- Link between an air cylinder and the sliding saddle of a load port that it drives 70 mm to and fro.
- Datum: the cylinder's axis.
- The saddle's underside is 50 mm above. Two M5 screws come down through it, 8 mm either side of the axis.
- The rod carries a sleeve, 11 mm in diameter and 12.1 mm long, between a washer and a head, both 16 mm across. These push and pull the lug.
- Force: 157 N toward the wall, 132 N back.
- The axis may lie up to 0.5 mm off in any direction. The rod must not be forced sideways, and lost motion should stay near 0.1 mm.
- On its way up the lug passes a window 124 mm wide in a fixed plate.
- Clean room; 400 pieces a year.

The lug has to pass on push and pull, but no side force. Its hole is 12 mm for a sleeve of 11, so the rod can sit 0.5 mm off in any direction without binding. At 12 mm thick the lug leaves 0.1 mm of end play. Washer and head still bear on a ring from 12 to 16 mm, 88 mm²: 157 N / 88 mm² = 1.8 MPa.

The cylinder pushes on a long arm: 157 N x 50 mm = 7.9 N m at the saddle. With a width of 30 mm the stress there is about 11 MPa, little for 6061. The screws feel it more. They sit 6 mm from the lug's edge, so the two together take 1.3 kN. I give them M5 threads 14 mm deep.

The block ends 12 mm below the axis, which leaves 6 mm under the hole. It is milled from bar and anodised.

CAD program (OpenSCAD, mm):

```openscad
// Dock lug.

$fn = 96;

eps = 0.01;

M5_PITCH = 0.8;
SHEET = 1.2;  // covers
DECK_Z = SHEET - 21;
HOOD_PILLAR = 65;
BASE_Z = DECK_Z - SHEET - HOOD_PILLAR;
MINI_15_TOP = 16;
SLEEVE_BARREL = 11;
LUG_T = 12;
SLEEVE_FLOAT = 0.5;
SADDLE_UNDER = BASE_Z + MINI_15_TOP;
DOCK_AXIS_Z = -120;
LUG_HOLES = [-8, 8];

top = SADDLE_UNDER - DOCK_AXIS_Z;

// Goes down from the origin.
module drill(d, depth) {
    translate([0, 0, -depth])
        cylinder(d = d, h = depth + eps);
}

// Blind tapped hole; the core hole runs three pitches deeper.
module tap(m, pitch, depth) {
    drill(m, depth);
    drill(m - pitch, depth + 3 * pitch);
}

module sleeve_hole() {
    rotate([90, 0, 0])
        drill(SLEEVE_BARREL + 2 * SLEEVE_FLOAT, LUG_T + eps);
}

module lug() {
    difference() {
        translate([-15, 0, -12])
            cube([30, LUG_T, top + 12]);
        sleeve_hole();
        for (x = LUG_HOLES)
            translate([x, LUG_T / 2, top])
                tap(5, M5_PITCH, 14);
    }
}

lug();
```
